- The visible top of a round household robot; it must look clean, with no screws in sight.
- Datum: the robot's centre, on the deck that the panel lies on; y forward.
- The deck is flat out to radius 172. In front, beyond radius 161, a bumper flange slides 0.2 mm below the panel and needs a cover.
- Six cups in the deck, 6.4 mm wide at the bottom, are 7.8 mm deep, at (±88, 112), (±92, −5) and (±45, −135). 2.9 mm screws come up through their floors.
- A lidar guard, 84.6 mm across, passes at (0, 75).
- A pill of keys, 62 × 20 mm, moves at the centre. It hangs from a bar 1.2 mm thick under the panel, with 2.7 mm holes at (±31, −30). The deck is open there, over x ±38 and y −36 to 13.
- A latch, 60 mm wide, is pressed down behind y −151.
- A 0.3 mm decorative film, 92 mm wide, runs from the lidar back past the keys.
- The deck has a gate stub, up to 0.5 mm high, at (0, −50).
- 60,000 a year.

Looks lead here, so the panel is one plain ABS disc, 338 mm across and 2.2 mm thick, with a rounded rim. It is moulded in a polished cavity and gated at the front edge, which keeps the gate's mark off the face. The melt parts round the lidar hole and the keys, and leaves a weld line behind each. The film hides these back to y −104; the 46 mm from there to the latch must be looked at on the first mouldings.

Everything that holds it is underneath. Six 6 mm bosses drop into the deck's cups. Their screw holes run 0.4 mm into the panel, so no solid lump sits behind the face to sink as it cools. Two 2.5 mm studs go through the key bar and are melted over with a hot tool, which saves two screws and leaves heads only 1 mm high.

The film lies in a recess of its own thickness, so its edge can't be caught. The keys have 0.3 mm of gap all round, the latch 0.5 mm and the lidar guard 0.2. A shallow pocket clears the deck's gate stub, so that the panel lies flat.

The part in FreeCAD (millimetres):

```python
"""Top panel. z counts from the underside of the robot's tyres, so the deck that it lies on is at 75.8."""

import FreeCAD as App
import Part
from FreeCAD import Vector
from math import radians, tan

DRAFT = 0.6
PILOT = 2.3
STUD, STUD_HEAD = 2.5, (4.8, 1)  # heat-staked
SHELL_GATE = (0, -50)
VESTIGE = 0.5
FAR = 400  # beyond any piece
DECK_TOP = 75.8
TOP = 78
PANEL_R = 169
TURRET_Y = 75
TURRET_HOLE = 42.5
INLAY_R, INLAY_END, INLAY = 46, -58, 0.3
PILL = (62, 20)
LATCH_HALF = 30
LATCH_FRONT = -151
PANEL_SCREWS, PANEL_BOSS = [(s * x, y) for x, y in ((88, 112), (92, -5), (45, -135)) for s in (1, -1)], 68
KEY_STUD = (31, -30)


def slot(a, b, r):
    a, b = Vector(*a), Vector(*b)
    along = (b - a).normalize() * r
    side = Vector(along.y, -along.x, 0)
    return Part.Face(Part.Wire([
        Part.LineSegment(a + side, b + side).toShape(),
        Part.Arc(b + side, b + along, b - side).toShape(),
        Part.LineSegment(b - side, a - side).toShape(),
        Part.Arc(a - side, a - along, a + side).toShape(),
    ]))


def prism(sketch, z0, z1):
    """The sketch at z0, extruded to z1."""
    return sketch.translated(Vector(0, 0, z0)).extrude(Vector(0, 0, z1 - z0))


def rod(at, d, z0, z1, draft=0):
    """A round boss or hole of diameter d at z0."""
    base, axis, height = Vector(*at, z0), Vector(0, 0, z1 - z0), abs(z1 - z0)
    if draft:
        return Part.makeCone(d / 2, d / 2 - height * tan(radians(draft)), height, base, axis)
    return Part.makeCylinder(d / 2, height, base, axis)


def studs(at, root, under):
    """A pair of studs that reach down through another piece, with their heads."""
    d, height = STUD_HEAD
    return both(rod(at, STUD, root, under), rod(at, d, under, under - height))


def both(*shapes):
    """The shapes and their mirror images on the other side."""
    return [s for shape in shapes for s in (shape, shape.mirror(Vector(0, 0, 0), Vector(1, 0, 0)))]


def pill(grown=0):
    reach = (PILL[0] - PILL[1]) / 2
    return slot((-reach, 0), (reach, 0), PILL[1] / 2 + grown)


def make_top_panel():
    panel = Part.makeCone(PANEL_R, PANEL_R - 0.1, TOP - DECK_TOP, Vector(0, 0, DECK_TOP))
    panel = panel.makeFillet(1, [e for e in panel.Edges if e.CenterOfMass.z > TOP - 0.01])
    # the seam goes to the front, where the latch opening removes it
    panel.rotate(Vector(0, 0, 0), Vector(0, 0, 1), -90)

    panel = panel.cut(prism(slot((0, INLAY_END), (0, TURRET_Y), INLAY_R + 0.15), TOP - INLAY, TOP))
    panel = panel.cut([rod((0, TURRET_Y), 2 * TURRET_HOLE, DECK_TOP, TOP), prism(pill(0.3), DECK_TOP, TOP)])
    latch = Part.makeBox(2 * LATCH_HALF + 1, LATCH_FRONT + 0.5 + FAR, TOP - DECK_TOP,
                         Vector(-LATCH_HALF - 0.5, -FAR, DECK_TOP))
    latch = latch.makeFillet(6, [e for e in latch.Edges if e.BoundBox.ZLength > 1])
    panel = panel.cut(latch)

    # bosses and the studs of the key pad
    bosses = [rod(p, 6, DECK_TOP, PANEL_BOSS, DRAFT) for p in PANEL_SCREWS]
    panel = panel.fuse(bosses + studs(KEY_STUD, DECK_TOP, DECK_TOP - 1.2)).removeSplitter()
    pilots = [rod(p, PILOT, PANEL_BOSS, DECK_TOP + 0.4) for p in PANEL_SCREWS]
    panel = panel.cut([rod(SHELL_GATE, 8, DECK_TOP, DECK_TOP + VESTIGE, 10)] + pilots)
    return panel.removeSplitter()


result = make_top_panel()
Part.show(result)
```
